A spring coiler feeds its wire with eight grooved rolls, which the setter changes from the front for each wire size; this part holds a roll on its hub, and the hub against a shoulder of its shaft. Taking the roll's axis and front face as datum, the roll is 150 mm in diameter and 24 mm thick, with eight 9 mm holes on a 98 mm circle in front of M8 threads in the hub; the hub's pilot of 76 mm ends 1 mm behind the face, and the shaft, with an M10 thread in its end, 2 mm behind it. The wire's axis passes 76 mm from the roll's, the opposite roll turns 152 mm away, and each roll passes on 15 kN/8 × 73 mm = 137 N m at 126 rpm; we need 320 a year.

One turned disc does both jobs: eight M8 screws press the roll onto the hub, and a central M10 screw pulls the hub against the shaft's shoulder. All heads face the front, where the setter works. The material is C45; the ring of screw holes is drilled on the mill.

The disc bears on the roll alone, because hub and shaft end 1 and 2 mm behind the roll's face. With a friction of 0.1 at the hub, 137 N m needs 137/(0.049 × 0.1) = 28 kN, or 3.5 kN a screw, which M8 gives easily.

At 130 mm in diameter the disc stays 11 mm from the wire's axis and 22 mm from the disc on the opposite roll. It is 14 mm thick, so the M8 heads are sunk. A boss of 68 mm diameter, 23 mm high, takes the M10 head in a counterbore.

The model, in CadQuery:

```python
"""Roll clamp, on the roll's axis. Z points to the front, and the roll's front face lies at z = 87, measured from the machine's front wall."""

import cadquery as cq


CLEAR = {4: 4.5, 5: 5.5, 6: 6.6, 8: 9, 10: 11, 12: 13.5, 16: 17.5, 20: 22}
SINK = {4: 8, 5: 10, 6: 11, 8: 15, 10: 18, 12: 20, 16: 26, 20: 33}
WIRE_OUT = 75
ROLL_W = 24
ROLL_FRONT = WIRE_OUT + ROLL_W / 2
CLAMP_D, CLAMP_T, BOSS_D, BOSS_Z = 130, 14, 68, 124
EDGE = 1.5


def sunk(size):
    return size + 0.5


flange = (
    cq.Workplane("XY", origin=(0, 0, ROLL_FRONT))
    .circle(CLAMP_D / 2)
    .extrude(CLAMP_T)
    .faces("<Z or >Z")
    .edges()
    .chamfer(EDGE)
)

boss = (
    cq.Workplane("XY", origin=(0, 0, ROLL_FRONT))
    .circle(BOSS_D / 2)
    .extrude(BOSS_Z - ROLL_FRONT)
    .faces(">Z")
    .edges()
    .chamfer(EDGE)
)

clamp = (
    flange.union(boss)
    .copyWorkplane(cq.Workplane("XY", origin=(0, 0, ROLL_FRONT + CLAMP_T)))
    .polarArray(98 / 2, 22.5, 360, 8)
    .cboreHole(CLEAR[8], SINK[8], sunk(8))
    .copyWorkplane(cq.Workplane("XY", origin=(0, 0, BOSS_Z)))
    .pushPoints([(0, 0)])
    .cboreHole(CLEAR[10], SINK[10], sunk(10))
)

result = clamp
```
